Design the shaft for a quadcopter motor that turns anticlockwise seen from above. z = 0 is the motor's mounting face.

- Two bearings, 4 mm bore and 4 mm wide, lie at z = 0 to 4 and z = 16 to 20. Their inner rings are 5.6 mm outside and go on with a light press.
- The rotor's cap has a 5.00 mm bore from z = 23.5 to 28. It drives the shaft through a press fit.
- The propeller has an M6 x 1 thread 9.5 mm deep and seats on a shoulder at z = 29.5. It is fitted by hand and must not work loose. The speed controller's electric braking is off.
- A 0.5 mm shim and a 0.6 mm DIN 6799 clip go under the lower bearing. The 5 mm arm below the mounting face has a 9 mm hole right through, which clears them and the shaft's end.

Peak thrust is 14 N upward, peak torque 0.25 N m. 1,000 a year.

Drag holds the propeller back while the shaft turns anticlockwise, so a right-hand M6 thread tightens itself in flight. That settles the hand. Electric braking would slow the shaft faster than drag slows the propeller, and so unscrew it: it must stay off.

The shaft is turned in 420 stainless, which can be hardened, and is 40 mm long. The diameters step up from the bottom so everything slides on in order: a 4 mm journal ground for both bearings, a shoulder at z = 20 that stops the upper one, then a 5.03 mm seat for a 0.03 mm press in the cap. An 8 mm collar from z = 28 to 29.5 stops the cap on one side and the propeller on the other.

A 4.6 mm relief lets the propeller screw right down to the collar. Peak torque there gives 16 x 250 / (π x 4.6³) = 13 MPa. The clip's groove is 3.2 mm in diameter and 0.7 mm wide; 14 N across it is under 2 MPa.

The part in build123d (millimetres):

```python
"""Shaft right. M6, right hand: it turns anticlockwise, so drag tightens its propeller."""

from build123d import *

TUBE_TOP = 20
BEARING_BORE = 4
BOSS_TOP = 28
SHAFT_SEAT_D, PRESS = 5, 0.03
SHAFT_COLLAR_D, PROP_SEAT, SHAFT_TOP = 8, 29.5, 37.5
PROP_THREAD, THREAD_RELIEF_D, THREAD_RELIEF = 6, 4.6, 1.5  # M6
SHIM_T = 0.5
CLIP_GROOVE_D = 3.2
CLIP_GROOVE_W = 0.7
SHAFT_END = -2.5


def section(points):
    """A half section (radius, height) to revolve about z."""
    with BuildSketch(Plane.XZ) as sketch:
        with BuildLine():
            Polyline(*points, close=True)
        make_face()
    return sketch.sketch


r, seat, thread, groove = BEARING_BORE / 2, (SHAFT_SEAT_D + PRESS) / 2, PROP_THREAD / 2, -SHIM_T - CLIP_GROOVE_W + 0.1
with BuildPart() as shaft:
    revolve(section([(0, SHAFT_END), (r - 0.3, SHAFT_END), (r, SHAFT_END + 0.3), (r, groove), (CLIP_GROOVE_D / 2, groove), (CLIP_GROOVE_D / 2, groove + CLIP_GROOVE_W), (r, groove + CLIP_GROOVE_W),
                     (r, TUBE_TOP), (seat - 0.2, TUBE_TOP), (seat, TUBE_TOP + 0.5), (seat, BOSS_TOP), (SHAFT_COLLAR_D / 2, BOSS_TOP), (SHAFT_COLLAR_D / 2, PROP_SEAT), (THREAD_RELIEF_D / 2, PROP_SEAT),
                     (THREAD_RELIEF_D / 2, PROP_SEAT + THREAD_RELIEF), (thread, PROP_SEAT + THREAD_RELIEF), (thread, SHAFT_TOP - 0.7), (thread - 0.7, SHAFT_TOP), (0, SHAFT_TOP)]), Axis.Z)

result = shaft.part
```
